This part closes a robotic mower's dry box from above and carries its controls. Datum: ground under the drive axle; x forward, y left, mm.

- Below, cord at z137: (-96,0) (-96,±114) (266,±114) (285,±75) (342,±74) (350,±95) (368,±91) (371,±52) (371,±34) (354,±28) (354,0), radii 22/14/14/10/8/8/20/7.5/7.5. Screws Ø3.9: (-104,±58) (-52,±122) (52,±122) (152,±122) (245,±122) (289,±85) (377.5,±74) (362,0). Pegs Ø4: (102,±122).
- Inside, screw heads reach z196.7 round (142,0). A gear at (142,68.2), top z183.5, must not rise.
- Four rubber mounts: (-62,±82) z200 and (256,±62) z168, screws ±16; 35 N sideways, 26 above the foot.
- Knob shaft Ø30 at (142,0), seal 40x4.
- Panel board at z203.8, screws (-32,±44) (44,±44); display 32x60 at x23; nine keys at x-8/-23, pitch 15, lamp (-8,15); adhesive film on top at z215.
- Stop switch Ø16: (-67.5,0) z204; its cover's screws y±49.
- Sensors: (-19,±99) z190, (252,±92) z158, (316,±67) z143.5.
- Adhesive vent, hole Ø8: (-20,-75).
- Rain; 30,000 yearly.

The film and the vent are stuck on and must keep water out for years. Adhesive holds badly on polypropylene, so I mould the lid in PC-ABS, 2.5 mm thick.

The main deck is at z 200. Its inner face at 197.5 clears the screw heads by 0.8 mm. Ahead it steps down to 168 for the front mounts. A raised console brings the film to 215, and a small tower carries the stop switch.

Screws for the mounts and the stop cover enter blind bosses under the deck, so none of them pierces the dry space. The shaft seal sits in a raised ring, above standing water.

One peg has a round hole and the other a slot across the mower, so shrinkage cannot jam them. A tube under the deck ends 0.5 mm above the gear and keeps it on its shaft. Bosses with locating pegs hold the sensor boards square.

CAD program (CadQuery, mm):

```python
"""Lid."""

import math
import cadquery as cq

WALL = 2.5
DRAFT = 1.5
SIDES = (-1, 1)
CLEAR = 4.4
SMALL_PILOT = 2.3
SMALL_BOSS = 6.4
COVE, ROOT = WALL / 2, 0.6  # radii inside the corners between walls, and at the roots of ribs and small bosses
BRIM = 1.5  # the outside radius of a corner where a film, a seal or a scale needs the flat face beside it


def paired(points):
    """Each point, and its twin on the other side."""
    return [(p[0], s * p[1], *p[2:]) for p in points for s in (SIDES if p[1] else (1,))]


def oblong(x0, x1, y0, y1, r=0):
    return [(x0, y0, r), (x1, y0, r), (x1, y1, r), (x0, y1, r)]


RIM = [(-96, 0), (-96, 114, 22), (266, 114, 14), (285, 75, 14), (342, 74, 10), (350, 95, 8), (368, 91, 8), (371, 52, 20), (371, 34, 7.5),
       (354, 28, 7.5), (354, 0)]  # the line of the gasket
RIM_Z = 137
FLANGE_IN = 4
FLANGE_OUT = 4.5
LID_SCREWS = paired([(-104, 58), (-52, 122), (52, 122), (152, 122), (245, 122), (289, 85), (377.5, 74), (362, 0)])  # one in each caster's bay
LID_PEGS, LID_PEG = paired([(102, 122)]), (4, 5)  # they find the lid before its screws do
LID_EAR = 11
LID_FLANGE_T = 3
LID_SIDE = [(-120, 200), (214, 200, 8), (231, 168, 8), (284, 168, 20), (332, 151, 20), (400, 147)]
LID_Z, LID_STEP_Z = LID_SIDE[0][1], LID_SIDE[2][1]
BOARD_T = 1.6
MOUNTS = paired([(-62, 82, LID_Z), (256, 62, LID_STEP_Z)])
FRAME_SCREW = 16
HALLS, HALL_DROP = paired([(-19, 99, LID_Z), (252, 92, LID_STEP_Z)]), 10  # bump sensors
HALL_SCREW_X = 11
HALL_PEG = (18.5, 2.4)
CASTER_HALL = (67, 143.5)  # lift sensors: y and z beside a caster
VENT_AT, VENT = (-20, -75), (8, 16, 0.3)  # hole, membrane, its thickness; over the buzzer
CONSOLE, CONSOLE_Z = (-41, 53, 53), 215  # rear edge, front edge, half width
KEY_HEIGHT, KEY_SEAT = 9.5, 0.1  # the tact switches stand that much on the board's copper and mask; their stems touch the film
PANEL_Z, PANEL_SCREWS = CONSOLE_Z - KEY_HEIGHT - KEY_SEAT - BOARD_T, paired([(-32, 44), (44, 44)])
KEYS = [(x, y) for x in (-8, -23) for y in (30, 15, 0, -15, -30) if (x, y) != (-8, 15)]
KEY_HOLE = (12.5, 12.5, 2.5)
LAMP_AT = (-8, 15)
LCD_X = 23
LCD_VIEW = (32, 60)
STOP_X = -67.5
STOP_EAR_Y = 49
SWITCH_Z = 204
SWITCH_TOWER_D = 30
CASTERS = paired([(316, 90)])
CUT_X = 142
MODULE = 2
HUB_TEETH = 42
PINION_TEETH = 15
IDLER_TEETH = 28
SCREW_TEETH = 21
GEAR_W = 6
LOW_GEAR_Z = 177.5
PLATE_PITCH = MODULE * (HUB_TEETH + PINION_TEETH) / 2 / math.sqrt(2)
SCREW_AT = (CUT_X, PLATE_PITCH + math.sqrt((MODULE * (IDLER_TEETH + SCREW_TEETH) / 2) ** 2 - PLATE_PITCH ** 2))
HUB_D = 30
HUB_SEAL = (40, 4)
PANEL_PUSH_BUTTON_BARREL = 16  # barrel thread, major diameter


def tan(degrees):
    return math.tan(math.radians(degrees))


def whole(half):
    """The closed outline of a half that starts and ends on the centre line."""
    inner = half[1:-1]
    return [*inner, *[(p[0], -p[1], *p[2:]) for p in reversed(inner)]]


def outline(corners, inset=0.0):
    """A face through corners (x, y, radius), set in by inset."""
    if sum(a[0] * b[1] - b[0] * a[1] for a, b in zip(corners, corners[1:] + corners[:1])) < 0:
        corners = corners[::-1]
    spots, runs = [cq.Vector(*c[:2]) for c in corners], []
    for k, corner in enumerate(corners):
        a, b = (spots[k] - spots[k - 1]).normalized(), (spots[(k + 1) % len(spots)] - spots[k]).normalized()
        turn = math.atan2(a.cross(b).z, a.dot(b))
        inward, way = cq.Vector(-a.y - b.y, a.x + b.x).normalized(), math.copysign(1, turn)
        tip = spots[k] + inward * (inset / math.cos(turn / 2))
        r = max(corner[2] - way * inset, 0.6) if corner[2:] and corner[2] else 0
        lead = r * math.tan(abs(turn) / 2)
        runs.append((tip - a * lead, tip + inward * (way * r * (1 / math.cos(turn / 2) - 1)), tip + b * lead) if r else (tip,))
    edges = []
    for run, after in zip(runs, runs[1:] + runs[:1]):
        if len(run) > 1:
            edges.append(cq.Edge.makeThreePointArc(*run))
        edges.append(cq.Edge.makeLine(run[-1], after[0]))
    return cq.Face.makeFromWires(cq.Wire.assembleEdges(edges))


def prism(corners, z0, z1, draft=DRAFT, inset=0.0):
    """The outline at z0, extruded to z1 and narrowing by the draft on its way."""
    solid = cq.Solid.extrudeLinear(outline(corners, inset), cq.Vector(0, 0, z1 - z0), draft)
    return solid.moved(cq.Location((0, 0, z0)))


def post(at, d, z0, z1, draft=1.0):
    """A round boss or hole, d across at z0 and narrowing by the draft toward z1."""
    plane, h = cq.Plane((at[0], at[1], z0), (1, 0, 0), (0, 0, z1 - z0)), abs(z1 - z0)
    solid = cq.Solid.makeCone(d / 2, d / 2 - h * tan(draft), h) if draft else cq.Solid.makeCylinder(d / 2, h)
    return solid.moved(cq.Location(plane))


def boss(at, d, tip, root, draft=1.0):
    """A round boss, d across at its tip."""
    return post(at, d, tip, root, -draft)


def creases(body):
    """The edges along which its faces meet at a corner."""
    sides = [(edge, [face.normalAt(edge.positionAt(0.5)) for face in body.Faces() if any(edge.isSame(e) for e in face.Edges())])
             for edge in body.Edges()]
    return [edge for edge, normals in sides if math.degrees(normals[0].getAngle(normals[-1])) > 40]


def centred(at, length, width, r=0):
    return oblong(at[0] - length / 2, at[0] + length / 2, at[1] - width / 2, at[1] + width / 2, r)


def tube(at, outer, bore, tip, root, draft=1.0):
    """A hollow boss, with those diameters at its tip."""
    return boss(at, outer, tip, root, draft).cut(post(at, bore, tip, root, draft / 2))


def group(shapes):
    return cq.Workplane().newObject(list(shapes))


def lid_body(t):
    """The lid steps down under the falling nose, and carries the panel's console and the stop switch's tower."""
    profile = outline([*LID_SIDE, (400, 100), (-120, 100)], t).rotate(cq.Vector(0, 0, 0), cq.Vector(1, 0, 0), 90)
    side = cq.Solid.extrudeLinear(profile.moved(cq.Location((0, -200, 0))), cq.Vector(0, 400, 0), 0)
    r = COVE if t else BRIM
    console = cq.Workplane(obj=prism(oblong(CONSOLE[0], CONSOLE[1], -CONSOLE[2], CONSOLE[2], 6), LID_Z - 5, CONSOLE_Z - t, inset=t - 0.6))
    tower = cq.Workplane(obj=boss((STOP_X, 0), SWITCH_TOWER_D - 2 * t, SWITCH_Z - t, LID_Z - 5, DRAFT))
    hood = cq.Workplane(obj=prism(whole(RIM), RIM_Z, LID_Z + 2, inset=FLANGE_IN - WALL + t)).intersect(cq.Workplane(obj=side))
    # all corners are rounded but those of the rim at the gasket, so that the wall keeps its thickness
    corners = [edge for edge in creases(hood.val()) if edge.Center().z > RIM_Z + 0.01]
    return (
        hood.newObject(corners).fillet(COVE + WALL - t)
        .union(console.faces(">Z").edges().fillet(r))
        .union(tower.faces(">Z").edges().fillet(r))
        .edges(cq.selectors.BoxSelector((-80, -60, LID_Z - t - 0.05), (60, 60, LID_Z - t + 0.05)))
        .fillet(COVE + t / 2)
    )


def frame_screws():
    return [(x + a * FRAME_SCREW, y + b * FRAME_SCREW, z) for x, y, z in MOUNTS for a in SIDES for b in SIDES]


def bump_seats():
    """The places of the shell's four sensors; the front ones lie across the lid."""
    return [cq.Location((x, y, z - HALL_DROP), (0, 0, 1), -math.copysign(90, y) * (x > 0)) for x, y, z in HALLS]


def lift_seats():
    """The places of the two lift sensors under the lid beside the casters."""
    return [cq.Location((x, math.copysign(CASTER_HALL[0], y), CASTER_HALL[1]), (0, 0, 1), -math.copysign(90, y)) for x, y in CASTERS]


def sensor_boss(high):
    """A boss that high for a sensor's screw, and a rib with a peg that keeps its board from turning."""
    x, d = HALL_PEG
    half, long = d / 2 + 0.1 + high * tan(0.6), 2.5
    peg = (
        cq.Workplane("XZ", origin=(x, 0, 0))
        .polyline([(0, 0), (d / 2, 0), (d / 2 - 0.02 * long, -0.6 * long), (d / 4, -long), (0, -long)])
        .close()
        .revolve(360, (0, 0, 0), (0, 1, 0))
    )
    return (
        cq.Workplane(obj=boss((HALL_SCREW_X, 0), SMALL_BOSS, 0, high))
        .union(prism(oblong(HALL_SCREW_X, x + d / 2 + 0.3, -half, half), high, 0, 0.6))
        .union(peg)
        .cut(post((HALL_SCREW_X, 0), SMALL_PILOT, 0, 8.5, 0))
        .val()
    )


blind = [*frame_screws(), *paired([(STOP_X, STOP_EAR_Y, LID_Z)])]
(x, y), slot = LID_PEGS[1], LID_PEG[0] + 0.2
flange_z = RIM_Z + LID_FLANGE_T

# the flange, which reaches from the gasket's face to that height, with its ears
lid = lid_body(0).union(prism(whole(RIM), RIM_Z, flange_z, inset=-FLANGE_OUT))
flange = lid.faces(cq.selectors.BoxSelector((-200, -200, flange_z - 0.01), (500, 200, flange_z + 0.01))).val()
lid = (
    lid.newObject(flange.innerWires()[0].Edges()).fillet(COVE)
    .union(group(post(p, LID_EAR, RIM_Z, flange_z, DRAFT) for p in LID_SCREWS + LID_PEGS))
)

# the seat of the hub's seal
lid = (
    lid.union(boss((CUT_X, 0), HUB_SEAL[0] + 4.5, LID_Z + HUB_SEAL[1], LID_Z - 1))
    .edges(cq.selectors.BoxSelector((CUT_X - 1, -1, LID_Z - 0.05), (CUT_X + 1, 1, LID_Z + 0.05)))
    .fillet(COVE)
)

lid = lid.cut(lid_body(WALL))

# bosses under the lid, rounded at their roots
ceilings = (LID_Z - WALL, LID_STEP_Z - WALL, CONSOLE_Z - WALL)
lid = (
    lid.union(group([
        *(boss(p, SMALL_BOSS, p[2] - 9.5, p[2] - 1) for p in blind),
        *(boss(p, SMALL_BOSS, PANEL_Z + BOARD_T, CONSOLE_Z - 1) for p in PANEL_SCREWS),
        tube(SCREW_AT, 12, 8.8, LOW_GEAR_Z + GEAR_W + 0.5, LID_Z - 1, 1.1),  # keeps the screw gear on its square
    ]))
    .edges()
    .filter(lambda e: e.IsClosed() and e.Length() < 45 and round(e.Center().z, 3) in ceilings)
    .fillet(ROOT)
)

# sensor bosses
bump_boss, lift_boss, within = sensor_boss(HALL_DROP - 1), sensor_boss(14), lid_body(WALL / 2).val()
lid = lid.union(group([
    *(bump_boss.moved(at) for at in bump_seats()),
    *(lift_boss.moved(at).intersect(within) for at in lift_seats()),
]))

# holes
lid = lid.cut(group([
    *(post(p, SMALL_PILOT, p[2], p[2] - 7.8, 0) for p in blind),
    *(post(p, SMALL_PILOT, PANEL_Z, CONSOLE_Z - 1.3, 0) for p in PANEL_SCREWS),
    *(post((HALL_SCREW_X, 0), SMALL_PILOT, 0, 8.5, 0).moved(at) for at in bump_seats()),
    post(LID_PEGS[0], slot, RIM_Z, flange_z, 0),
    prism(centred((x, y), slot, slot + 1.5, slot / 2 - 0.1), RIM_Z, flange_z, 0),
    *(post(p, CLEAR, RIM_Z, flange_z, 0) for p in LID_SCREWS),
    post((CUT_X, 0), HUB_D + 1.2, LID_Z - 3, LID_Z, 0),
    post((CUT_X, 0), HUB_SEAL[0] - 0.2, LID_Z, LID_Z + HUB_SEAL[1], -0.6),
    *(prism(centred(p, *KEY_HOLE), CONSOLE_Z, CONSOLE_Z - 3, 0) for p in KEYS),
    post(LAMP_AT, 4, CONSOLE_Z, CONSOLE_Z - 3, 0),
    prism(centred((LCD_X, 0), *LCD_VIEW, 2), CONSOLE_Z, CONSOLE_Z - 3, 0),
    post((STOP_X, 0), PANEL_PUSH_BUTTON_BARREL + 0.2, SWITCH_Z, SWITCH_Z - 3, 0),
    post(VENT_AT, VENT[0], LID_Z, LID_Z - 3, 0),
]))

result = lid
```
